Four of these join a drone's legs to the flat underside of its frame, 400 a year. Datum is the point where the leg's axis meets that underside. The leg is an 18 mm tube that leans 15° outward on its way down; its upper end lies 9 mm along the axis, and an M4 bolt crosses it fore and aft at 30 mm. The frame offers M4 threads at 20 mm fore and aft of the datum, and two M4 clearance holes 18 mm inboard, 10 mm fore and aft. In a landing at twice the weight the ground pushes up with 123 N, 140 mm outboard of the datum. Mud, wash water and pesticide reach the joint, and a bent leg must be replaceable with hand tools.

The bore leans 15° from a flat flange, which would cost a milled part an extra set-up. Powder-printed PA12 makes it in one piece.

Landing tries to tip the flange about its outboard edge, which is 25 mm out, with 123 N × 115 mm = 14 N m. The two inboard screws are 43 mm from that edge, so alone they would share about 330 N. The flange is 6 mm thick. Each of its four holes takes a steel sleeve, so the screws clamp on steel and the plastic does not creep under them.

The leg enters an 18.3 mm bore for 46 mm, up to a closed end. The barrel is 23.6 mm across, and a chamfer at its mouth guides the tube in. A 5 mm web on each side carries the bending from barrel to flange. The cross bolt has its own 10 mm bosses, 24 mm over their faces, and taking it out frees the leg from the socket.

The model, in build123d:

```python
"""Leg socket."""

from build123d import *

LEG_D = 18
LEG_LEAN = 15
LEG_FIT = 0.3
LEG_HEAD = 9
LEG_GRIP = 24
LEG_BOLT = 30
LEG_SCREW_Y = 20
BRACE_SCREWS = [(-18, -10), (-18, 10)]
LIMITER_D = 6
UP = (Align.CENTER, Align.CENTER, Align.MIN)
CUT = Mode.SUBTRACT
Y = Vector(0, 1, 0)
Z = Vector(0, 0, 1)


def aim(at, way):
    """A place whose z points that way."""
    return Location(Plane(origin=at, z_dir=way))


def boss(at, way, d, length, mode=Mode.ADD):
    with Locations(aim(at, way)):
        Cylinder(d / 2, length, align=UP, mode=mode)


def hole(at, way, d, depth):
    boss(at, way, d, depth, CUT)


def funnel(at, way, d, size):
    """The lead-in chamfer at a bore's mouth."""
    with Locations(aim(at, way)):
        Cone(d / 2 + size, d / 2, size, align=UP, mode=CUT)


def block(xs, ys, zs, mode=Mode.ADD):
    with Locations((min(xs), min(ys), min(zs))):
        Box(*(abs(b - a) for a, b in (xs, ys, zs)), align=Align.MIN, mode=mode)


def outline(corners):
    """A face through corners (x, y) or (x, y, radius)."""
    face = Face(Wire.make_polygon([c[:2] for c in corners]))
    for c in corners:
        if len(c) > 2:
            face = face.fillet_2d(c[2], [face.vertices().sort_by_distance(c[:2])[0]])
    return face if face.normal_at().Z > 0 else -face


def both_sides(corners, axis="x"):
    """Half an outline, completed by its mirror image across that axis."""
    return corners + [(c[0], -c[1], *c[2:]) if axis == "x" else (-c[0], *c[1:]) for c in corners[::-1]]


def prism(face, start, end, plane=Plane.XY, mode=Mode.ADD):
    extrude(plane.offset(start) * face, end - start, dir=plane.z_dir, mode=mode)


LEG_WAY = Z.rotate(Axis.Y, -LEG_LEAN)


def bolt_boss(at, way):
    boss(at - way * LEG_GRIP / 2, way, 10, LEG_GRIP)


def bolt_hole(at, way):
    hole(at - way * LEG_GRIP / 2, way, 4.3, LEG_GRIP)


SOCKET_FLANGE = 6

with BuildPart() as socket:
    boss(LEG_WAY * 5, -LEG_WAY, LEG_GRIP - 0.4, 60)
    for side in (1, -1):
        prism(outline([(0, 0), (side * 23, 0), (side * 23, -SOCKET_FLANGE), (side * 10 + 12, -45), (12, -45)]), -2.5, 2.5, Plane.XZ)
    block((-30, 30), (-30, 30), (0, 20), CUT)
    prism(outline(both_sides([(-25, 16, 5), (-8, LEG_SCREW_Y + 7, 6), (8, LEG_SCREW_Y + 7, 6), (25, 8, 5)])), -SOCKET_FLANGE, 0)
    bolt_boss(-LEG_WAY * LEG_BOLT, Y)
    hole(-LEG_WAY * LEG_HEAD, -LEG_WAY, LEG_D + LEG_FIT, 60)
    funnel(-LEG_WAY * 55, LEG_WAY, LEG_D + LEG_FIT, 0.8)
    bolt_hole(-LEG_WAY * LEG_BOLT, Y)
    for at in [(0, -LEG_SCREW_Y), (0, LEG_SCREW_Y), *BRACE_SCREWS]:
        hole((*at, 0), -Z, LIMITER_D + 0.2, SOCKET_FLANGE)  # a steel sleeve takes the screw's preload

result = socket.part
```
